- Finger knob on a rotary encoder: turned to set a value, pushed to start or stop.
- Datum: panel surface, on the encoder's axis.
- Encoder shaft: 6 mm, 18-tooth knurl, slit so that it springs; its tip is 14.5 mm above the panel and the knurl is 9 mm long.
- A 7 mm threadless bush stands 1.7 mm above the panel, and the panel's label is 0.25 mm thick.
- Push travel 0.5 mm, force up to 6 N; detents of 12 N mm.
- A key's flexible area begins 21 mm from the axis.
- Must pull off by hand for service, without tools.
- Gloved fingers, ethanol wipes; 3,000 a year.

Light detents and a short push want a knob that is easy to pinch but leaves the key free. At 24 mm across, the 12 N mm detent takes 1 N at the rim, and 9 mm remain to the key's flexible area.

It is a hollow ABS moulding with 2 mm walls, so the domed top doesn't sink. A hub inside has a splined socket, 7 mm deep and 6.02 mm across at its mouth, tapering slightly inwards. The slit shaft springs into it and holds without a screw. The socket's floor meets the shaft's tip, which sets the knob 2 mm above the panel; a full push still leaves 1.25 mm over the label. The hollow underside clears the bush.

Thirty shallow flutes, 2.5 mm apart, give gloved fingers a grip. They lean with the rim's 4° slope, so their depth stays even, and they start 1 mm above the bottom edge, which stays a plain ring.

The part in CadQuery (millimetres):

```python
"""Knob; its origin is on the encoder's axis at the knob's lower edge, 2 mm above the panel, with z pointing away from the panel."""

from math import cos, hypot, radians, sin
import cadquery as cq

KNOB_D = 24
KNOB_H = 12
KNOB_FLUTES = 30
KNOB_HUB, KNOB_SOCKET = 5.5, 12.5


def toward(point, length, angle):
    return point[0] + length * cos(radians(angle)), point[1] + length * sin(radians(angle))


def knurl(diameter, count=18, depth=0.25):
    """Section of a straight knurl; a 6 mm control shaft has 18 teeth."""
    return [toward((0, 0), diameter / 2 - depth * (k % 2), 180 / count * k) for k in range(2 * count)]


rim, top, dome = KNOB_D / 2, KNOB_D / 2 - 0.8, 2.5


def domed(inset):
    """Solid of revolution under a dome that is level at its apex."""
    apex, edge, shoulder = KNOB_H + dome - inset, top - inset, KNOB_H - inset / 2
    rise = apex - shoulder
    chord = hypot(edge, rise)
    radius = chord**2 / (2 * rise)
    middle = (radius * rise / chord, apex - radius * (1 - edge / chord))
    return (
        cq.Workplane("XZ")
        .moveTo(0, 0)
        .lineTo(rim - inset, 0)
        .lineTo(edge, shoulder)
        .threePointArc(middle, (0, apex))
        .close()
        .revolve(360, (0, 0, 0), (0, 1, 0))
    )


# hub, splined for the encoder's shaft
hub = cq.Workplane(obj=cq.Solid.makeCone(4, 4.1, KNOB_SOCKET - KNOB_HUB + 0.5, pnt=cq.Vector(0, 0, KNOB_HUB)))
socket = (
    cq.Workplane("XY", origin=(0, 0, KNOB_HUB))
    .polyline(knurl(6.02))
    .close()
    .extrude(KNOB_SOCKET - KNOB_HUB, taper=0.55)
)

flute = (
    cq.Workplane("XY")
    .circle(0.9)
    .extrude(KNOB_H + dome)
    .rotate((0, 0, 0), (0, 1, 0), -4)
    .translate((0, 0, 1))
    .val()
)
flutes = (
    cq.Workplane("XY")
    .polarArray(rim + 0.25, 0, 360, KNOB_FLUTES)
    .eachpoint(lambda loc: flute.moved(loc))
)

knob = domed(0).cut(domed(2)).union(hub).cut(socket).cut(flutes)

result = knob
```
